Two ball bearings carry a vertical shaft in one through-seat, and their outer rings need a fixed distance. The bearings are 12 × 21 × 5 mm; the outer ring begins at 15 mm diameter. The housing's bore is 21.01 mm. From the ledge at its bottom to the upper bearing's top face must be 28 mm, where a plate presses the stack down.

A ring of 14.5 mm diameter turns with the shaft between the inner rings and must not be touched. The bearings are preloaded against each other with up to 190 N, and the plate's screws may add about 1 kN. Any tilt or give in the spacing shows as wobble at the tools, 315 mm lower.

One per machine, 200 a year. It is assembled by hand, dry.

The length follows from the stack: 28 − 2 × 5 = 18 mm. What is left to choose is the wall, and it has to touch the outer rings only.

An outside diameter of 20.9 mm drops into the 21.01 mm bore by hand and leaves the bearings to centre themselves. A bore of 18 mm keeps the sleeve on the outer part of the rings and 1.75 mm away from the turning ring inside.

The wall is then 1.45 mm, with an area of π/4 × (20.9² − 18²) = 89 mm². Under 1 kN, stainless steel 303 shortens by 1,000 × 18 / (89 × 193,000) = 0.001 mm, so the spacing stays put. The steel also needs no plating, which would change the length.

It is turned from tube. Both end faces must be square to the axis and parallel, since they align the bearings; there are no other features.

The model, in OpenSCAD:

```openscad
// R sleeve.

$fn = 96;

eps = 0.01;

// Bearing B6801
B6801_outside = 21;
B6801_width = 5;

R_HIGH = 30;
SEAT_LIP = 2;
R_SLEEVE_D = B6801_outside - 0.1;
R_SLEEVE_BORE = 18;
R_SLEEVE_L = R_HIGH - SEAT_LIP - 2 * B6801_width;

module sleeve() {
    difference() {
        cylinder(d = R_SLEEVE_D, h = R_SLEEVE_L);
        translate([0, 0, -eps])
            cylinder(d = R_SLEEVE_BORE, h = R_SLEEVE_L + 2 * eps);
    }
}

sleeve();
```
